The lower half of a spraying drone's nose houses the flight electronics. Datum: the middle of the front crossbeam's underside; the beam is 20 mm fore and aft, and 50 mm high.

- It hangs on three M4 threads in that underside, at 0 and 50 mm to each side.
- A canopy closes it along a seam 42 mm up. Tapping screws of 2.9 mm reach from below into the canopy's posts, 52 mm up, at 106 mm out and 79 mm ahead, and 123 mm out and 61 mm ahead.
- An electronics deck takes four 2.9 mm tapping screws, 114 x 36 mm apart, centred 56 mm ahead and 22 mm below.
- Motor leads enter each side 36 mm ahead and 13 mm up. Cables leave aft, 73 mm out and 20 mm down. All use grommets for 24 mm holes in 3 mm wall.
- A camera looks forward in the middle, with a lamp on each side.

Sun, fertiliser mist and rinsing. 3,000 a year.

Colour and toughness must last in the sun, so I mould it in ASA, with the 3 mm wall that the grommets ask for.

The floor lies 46 mm below the crossbeam, which leaves room under the deck. Four bosses on the floor carry the deck's screws. The screws to beam and canopy sit in deep wells that open downward, so their heads stay outside the dry space.

The rim keeps 1.35 mm off canopy and beam. Foam tape 2 mm thick fills that gap, squeezed by a third. What still gets in leaves through four 3 mm drains in the floor.

The side wall slants, so a short round spout, 34 mm across, surrounds each motor port; a slide in the mould forms it. The 24 mm holes are drilled afterwards. The recesses for camera and lamps are set into the front faces. Left blind, their 3 mm wall would let no screw or lead through, so three holes are drilled in the back of each: 12 mm for the lead, and 3.4 mm for an M3 screw 12 mm to either side.

The lead pierces a blind grommet, before its plug is put on. The screws go in from outside, into lock nuts on rubber-faced washers. Behind the lamps a screw pillar leaves 9 mm for nut and thread, and a spanner reaches them from above while the canopy is off. Until a unit is fitted, its grommet and screws keep the holes shut.

The brief gives no sizes for camera and lamps, so this pattern sets them: each unit needs two holes 24 mm apart and room for the grommet's lip, or an adapter plate that has them.

CAD program (build123d, mm):

```python
"""Nose shell. The lower nose, with recesses for a camera and two lamps, and a port for each front motor's leads.

The middle of the front crossbeam's underside lies at (0, -185.3, 448.1); x points to the craft's left, y aft and z up.
"""

import functools
import math
from build123d import *

DRAFT = 0.7
M3_CLEAR = 3.4
M4_CLEAR = 4.5
FRAME_CENTRE = (0, 29, 428)
FRAME_PITCH = 12  # the side beams rise toward the nose
BEAM_H = 50
BEAM_W = 20
CROSS_Y = -2  # crossbeam's middle, from the hinge pivots of the drone's front arms
PIVOT_Y = 217
DRAIN_D = 3
SHELL_WALL = 3
NOSE_SEAM = 490
NOSE_FRONT, NOSE_CORNER, CHEEK_CORNER = (0, -335, NOSE_SEAM), (68, -335, NOSE_SEAM), (135, -291, NOSE_SEAM)
KEEL_Z, NOSE_BACK = 402, ((0, -176, 448), 90, -1)
NOSE_TOP = ((0, 0, NOSE_SEAM + 15), 0, 90)
NOSE_KEEL = [
    (NOSE_FRONT, -90, -22), (NOSE_CORNER, -53, -20), ((78, -283, KEEL_Z), 0, -52), ((76, -329, NOSE_SEAM), -10, -3),
    ((0, 0, KEEL_Z), 0, -90), NOSE_BACK, NOSE_TOP,
]
NOSE_CHEEK = [(CHEEK_CORNER, -63, -18), (CHEEK_CORNER, -5, -2), ((135, -278, 430), -90, -80), ((105, -176, 448), 52, -1), ((66, 0, 0), 180, 0), NOSE_BACK, NOSE_TOP]
CAMERA_RECESS = [((0, -300, 467), 90, 10), ((49, -325, 467), 41, 8), ((0, -325, 467), 90, 80), ((0, -360, 0), -90, 0), ((0, 0, 380), 0, -90)]
CHIN_NOTCH = [((0, -292, 419), 90, 77), ((27, -292, 419), 0, 55), ((0, -360, 0), -90, 0), ((0, 0, 380), 0, -90)]
LAMP_RECESS = [
    ((106, -288, 458), 117, 14), ((92, -304, 462), 190, 3), ((122, -289, 458), 10, 3), ((107, -296, 463), 117, 80),
    ((0, -340, 0), -90, 0), ((0, 0, 395), 0, -90),
]
PORT_AT, PORT_D, PORT_L, PORT_HOLE = (-221, 461), 34, 15, 24  # y, z of the motor leads' port; an XT90 plug passes its hole
NOSE_LINK_AT = (73, 428)
RECESS_LEAD = 12  # for a blind grommet, which the lead of a camera or lamp pierces
CAMERA_HOLES, LAMP_HOLES = ((-12, 0, 12), 441), ((94.3, 105, 115.7), 447)  # x of screw, lead and screw; z
NOSE_DRAINS = [(66, -280), (25, -200)]
NOSE_POSTS = [(106, -264), (123, -246)]
NOSE_POST_Z = NOSE_SEAM + 10  # where the pillars of the nose meet the canopy's posts
SHELL_SCREWS = (-50, 0, 50)
WELL_D, WELL_WALL, POST_D, PILOT, PILOT_DRAFT = 9, 2, 6.4, 2.4, 0.55
TAPE_GAP = 1.35
BRACKET_AT = (0, -241, 426)
BRACKET_HOLES = (114, 36)


def sin(angle):
    return math.sin(math.radians(angle))


def cos(angle):
    return math.cos(math.radians(angle))


def tan(angle):
    return math.tan(math.radians(angle))


def spot(place, *point):
    """A point given in a placed frame."""
    return (place * Pos(*point)).position


HANG = (Align.CENTER, Align.CENTER, Align.MAX)
FLIP = Rot(180, 0, 0)
SIDES = (1, -1)  # left, right
FRAME = Pos(FRAME_CENTRE) * Rot(-FRAME_PITCH, 0, 0)
PIVOT_FRONT, PIVOT_REAR = (spot(FRAME, 0, end * PIVOT_Y, 0) for end in (-1, 1))
CROSS_FRONT = PIVOT_FRONT + (0, CROSS_Y, 0)


def outline(points, radius=0):
    with BuildSketch() as sketch:
        Polygon(*points, align=None)
        if radius:
            fillet(sketch.vertices(), radius)
    return sketch.sketch


def disc(diameter, at=(0, 0)):
    with BuildSketch() as sketch:
        with Locations(at):
            Circle(diameter / 2)
    return sketch.sketch


def drafted(sketch, plane, depth, draft=DRAFT):
    """A sketch on a plane, drawn out by depth to either side of it, and narrowing by the draft."""
    solid = Solid.extrude_taper(sketch.face(), (0, 0, abs(depth)), draft) if draft else Solid.extrude(sketch.face(), (0, 0, abs(depth)))
    return plane.location * (solid if depth > 0 else solid.mirror(Plane.XY))


def facing(heading, rise):
    return Vector(cos(heading) * cos(rise), sin(heading) * cos(rise), sin(rise))


def faceted(facets, inset=0.0, halves=SIDES):
    """A block cut down to its facets, each moved in by inset: a symmetric body, or with halves=[1] one that lies left of the middle."""
    with BuildPart() as block:
        with Locations(FRAME_CENTRE):
            Box(500, 900, 500)
        for point, heading, rise in facets:
            normal = facing(heading, rise)
            origin = Vector(point) - normal * inset
            for side in halves if abs(normal.X) > 1e-6 else [1]:
                split(bisect_by=Plane((side * origin.X, origin.Y, origin.Z), z_dir=(side * normal.X, normal.Y, normal.Z)), keep=Keep.BOTTOM)
    return block.part.solid()


def grown(solid, by):
    """A body with an even skin put on it or taken off, which rounds its edges."""
    return solid.offset_3d(None, by, kind=Kind.ARC)


def pair(solid):
    return [solid, solid.mirror(Plane.YZ)]


def through(place, diameter, length):
    """Cuts a hole along the z axis of a place, half its length to each side."""
    add(place * Solid.make_cylinder(diameter / 2, length, Plane((0, 0, -length / 2))), mode=Mode.SUBTRACT)


SHELL_HOLES = [Pos(x, 0, -BEAM_H / 2) * FLIP for x in SHELL_SCREWS]


def rounded(facets, inset, halves=SIDES):
    """A faceted body; at its outer face the edges are rounded by one wall."""
    return faceted(facets, inset, halves) if inset else grown(faceted(facets, SHELL_WALL, halves), SHELL_WALL)


def well(place, depth, wall=0):
    """A well for a screw, whose head bears at the place's origin; with a wall, the pillar round it."""
    r = WELL_D / 2 + wall
    floor = SHELL_WALL if wall else 0
    return place * Solid.make_cone(r, r + (depth + floor) * tan(DRAFT), depth + floor, Plane((0, 0, -floor)))


def sink_wells(skin, wells):
    """Adds a pillar for each (place, hole), and hollows it from outside."""
    for place, hole in wells:
        add(well(place, 100, WELL_WALL) & skin)
    for place, hole in wells:
        add(well(place, 110), mode=Mode.SUBTRACT)
        through(place, hole, 3 * SHELL_WALL)


NOSE_WELLS = [(Pos(side * x, y, NOSE_POST_Z - SHELL_WALL) * FLIP, M3_CLEAR) for x, y in NOSE_POSTS for side in SIDES]
NOSE_MOUNTS = [(Pos(CROSS_FRONT) * hole * Pos(0, 0, SHELL_WALL), M4_CLEAR) for hole in SHELL_HOLES]


@functools.cache
def nose_skin(inset):
    with BuildPart() as skin:
        add(rounded(NOSE_KEEL, inset))
        add(pair(rounded(NOSE_CHEEK, inset, [1])))
        add([faceted(CAMERA_RECESS, -inset), faceted(CHIN_NOTCH, -inset), *pair(faceted(LAMP_RECESS, -inset, [1]))], mode=Mode.SUBTRACT)
    return skin.part


def over_shell(seam, crossbeam, end, gap):
    """All that lies above a shell's rim, which keeps a gap to its cover and steps down round the crossbeam."""
    top, step_y, step_z = seam - gap, crossbeam.Y + end * (BEAM_W / 2 + gap), crossbeam.Z - BEAM_H / 2 - gap
    far, lean = end * 450, end * (top - step_z) / 2 * tan(PILOT_DRAFT)
    return drafted(outline([(far, top), (step_y + lean, top), (step_y - lean, step_z), (0, step_z), (0, 600), (far, 600)]), Plane.YZ.offset(-250), 500, 0)


def over_nose(gap=TAPE_GAP):
    return over_shell(NOSE_SEAM, CROSS_FRONT, -1, gap)


def drain(points, floor):
    for x, y in points:
        for side in SIDES:
            through(Pos(side * x, y, floor), DRAIN_D, 3 * SHELL_WALL)


def on_facet(facet, side, x=None, y=None, z=None):
    """The place on a facet that has two given coordinates; its z axis is the facet's normal."""
    point, heading, rise = facet
    normal, known = facing(heading, rise), Vector(x or 0, y or 0, z)
    free = Vector(x is None, y is None, 0)
    at = known + free * ((Vector(point) - known).dot(normal) / free.dot(normal))
    return Plane((side * at.X, at.Y, at.Z), z_dir=(side * normal.X, normal.Y, normal.Z)).location


NOSE_PORTS = [on_facet(NOSE_CHEEK[1], side, y=PORT_AT[0], z=PORT_AT[1]) for side in SIDES]
NOSE_LINKS = [on_facet(NOSE_BACK, side, x=NOSE_LINK_AT[0], z=NOSE_LINK_AT[1]) for side in SIDES]
RECESSES = [(CAMERA_RECESS, 1, CAMERA_HOLES), *((LAMP_RECESS, side, LAMP_HOLES) for side in SIDES)]
RECESS_HOLES = [[on_facet(recess[0], side, x=x, z=z) for x in xs] for recess, side, (xs, z) in RECESSES]
BRACKET_SCREWS = [Pos(BRACKET_AT) * Pos(i * BRACKET_HOLES[0] / 2, j * BRACKET_HOLES[1] / 2, 0) for i in SIDES for j in SIDES]


def add_studs(places, floor):
    """Bosses for tapping screws that stand on a shell's floor."""
    for place in places:
        height = place.position.Z - floor - SHELL_WALL / 2
        with Locations(place):
            Cone(POST_D / 2 + height * tan(DRAFT), POST_D / 2, height, align=HANG)
        add(drafted(disc(PILOT), Plane(place), SHELL_WALL / 2 - height, PILOT_DRAFT), mode=Mode.SUBTRACT)


def across(place):
    """The plane at a place that faces straight out to the craft's side."""
    return Plane(place.position, z_dir=(math.copysign(1, place.position.X), 0, 0))


@functools.cache
def nose_moulding():
    with BuildPart() as shell:
        add(nose_skin(0))
        add(nose_skin(SHELL_WALL), mode=Mode.SUBTRACT)
        add(over_nose(), mode=Mode.SUBTRACT)
        sink_wells(nose_skin(SHELL_WALL / 2), NOSE_MOUNTS + NOSE_WELLS)
        add(over_nose().cut(nose_skin(SHELL_WALL)), mode=Mode.SUBTRACT)  # the tape runs past the pillars
        drain(NOSE_DRAINS, KEEL_Z)
        add_studs(BRACKET_SCREWS, KEEL_Z)
        for port in NOSE_PORTS:
            plane = across(port)
            spout = drafted(disc(PORT_D), plane.offset(-SHELL_WALL), PORT_L + SHELL_WALL, 1)
            add(spout.cut(drafted(disc(PORT_D - 2 * WELL_WALL - 0.5), plane.offset(PORT_L), -PORT_L - SHELL_WALL, 1), nose_skin(SHELL_WALL / 2)))
    return shell.part


with BuildPart() as shell:
    add(nose_moulding())
    for port in NOSE_PORTS + NOSE_LINKS:
        through(port, PORT_HOLE, 3 * SHELL_WALL)
    for holes in RECESS_HOLES:
        for hole, diameter in zip(holes, (M3_CLEAR, RECESS_LEAD, M3_CLEAR)):
            through(hole, diameter, 3 * SHELL_WALL)

result = shell.part
```
